Users lock the height of a microscope holder with this hand grip, tightening to 2 N m without a tool. It carries a brass M8 stud with a plain round head, 11 mm across and 5.5 mm thick; when tight, the underside of that head stands 9 mm behind a 16 mm boss on the holder. The grip must never touch the boss, and it has 25 mm of depth behind the boss and 60 mm across. Alcohol wipes, 5 to 40 °C, 5,000 a year.

Two newton metres by hand calls for a shape that fingers can push against. A star 42 mm across with five lobes needs about 2 / 0.042 = 48 N on each side.

It is ABS, moulded round the stud, which saves an assembly step. The body is a shell with 3 mm walls, open toward the holder, so it cools evenly and leaves the mould without side cores. In its middle a 17 mm hub puts 3 mm of plastic round the stud's head and 2.5 mm over it, and a narrower sleeve runs on down the shank.

The shell's rim ends 1 mm short of the boss when the stud is tight, so all the force goes into the pillar. The head in the brief is plain and round, so the plastic could hold it only by its grip: 2,000 / 5.5 = 364 N over 190 mm² is 1.9 MPa of shear. But ABS does not bond to brass and grips only by its shrinkage: at 0.5 % it presses on the head with about 4 MPa and on the shank with about 5 MPa, which at a friction of 0.2 holds about 1.5 N m when new, and less as the plastic creeps. On a plain head the grip would therefore slip short of 2 N m, so the stud's designer is asked for a straight knurl of 34 teeth at 1 mm pitch, 0.4 mm deep, along all the head's 5.5 mm and 11 mm across the crests. The grip is drawn to suit, with ribs that fill the knurl.

The plastic between the knurl's teeth, 34 ribs of 0.77 x 5.5 mm or 144 mm², then takes 364 / 144 = 2.5 MPa of shear. That is modest, but it needs a torque test, also after alcohol.

The part in CadQuery (millimetres):

```python
"""Clamp knob. z = 0 is its rim, 1 mm behind the boss when tight; +z points away from the holder, and the pillar's axis is at z = -STAR_Y."""

from math import radians, tan
import cadquery as cq

PILLAR_D = 31.93
STAR_D, STAR_H, STAR_Y, LOBES = 42, 16, 32, 5
STUD_L, STUD_HEAD_D, STUD_HEAD_H, DOG_D, DOG_L = 24, 11, 5.5, 6, 2.5  # all brass, so that its point spares the pillar's chrome
KNURLS, KNURL_DEPTH = 34, 0.4  # straight knurl on the stud's head, 1 mm pitch, so that the head can't slip in the plastic


def turned(*outline):
    """A round piece from its half section (radius, z)."""
    return cq.Workplane("XZ").polyline(outline).close().revolve(360, (0, 0, 0), (0, 1, 0))


def drafted(d, z0, z1, draft):
    """A cone of diameter d at z0 that narrows by its draft toward z1."""
    h = abs(z1 - z0)
    cone = cq.Solid.makeCone(
        d / 2, d / 2 - h * tan(radians(draft)), h, cq.Vector(0, 0, z0), cq.Vector(0, 0, z1 - z0)
    )
    return cq.Workplane(obj=cone)


def star(inset):
    """The clamp knob's lobed body, drawn in by inset."""
    scallop = drafted(24 + 2 * inset, 0, STAR_H, -1.5).val()
    scallops = (
        cq.Workplane("XY")
        .polarArray(STAR_D / 2 + 8.5, 180, 360, LOBES)
        .eachpoint(lambda loc: scallop.moved(loc), True)
    )
    return (
        drafted(STAR_D - 2 * inset, 0, STAR_H - inset, 1.5)
        .cut(scallops)
        .edges()
        .filter(lambda e: e.BoundingBox().zlen > 1 and e.geomType() != "LINE")
        .fillet(5 - inset)
        .edges(">Z")
        .fillet(2.5 - inset / 2)
    )


STUD_Z = PILLAR_D / 2 + STUD_L - STAR_Y


def make_clamp_stud():
    dog, head = DOG_L - STUD_L, STUD_HEAD_D / 2
    grooves = (
        cq.Workplane("XY", origin=(0, 0, -1))
        .polarArray(head, 0, 360, KNURLS)
        .polygon(4, 2 * KNURL_DEPTH)
        .extrude(STUD_HEAD_H + 2)
    )
    return turned(
        (0, -STUD_L), (DOG_D / 2 - 0.3, -STUD_L), (DOG_D / 2, 0.3 - STUD_L), (DOG_D / 2, dog), (4, dog + 1),
        (4, -0.5), (4.5, 0), (head, 0), (head, STUD_HEAD_H), (0, STUD_HEAD_H),
    ).cut(grooves)


knob = (
    star(0)
    .cut(star(3))
    .union(drafted(STUD_HEAD_D + 6, STAR_H - 2, STUD_Z - 3, 1.5))
    .union(drafted(14.5, STUD_Z, 1.5, 1.5))
    .cut(make_clamp_stud().translate((0, 0, STUD_Z)))
)

result = knob
```
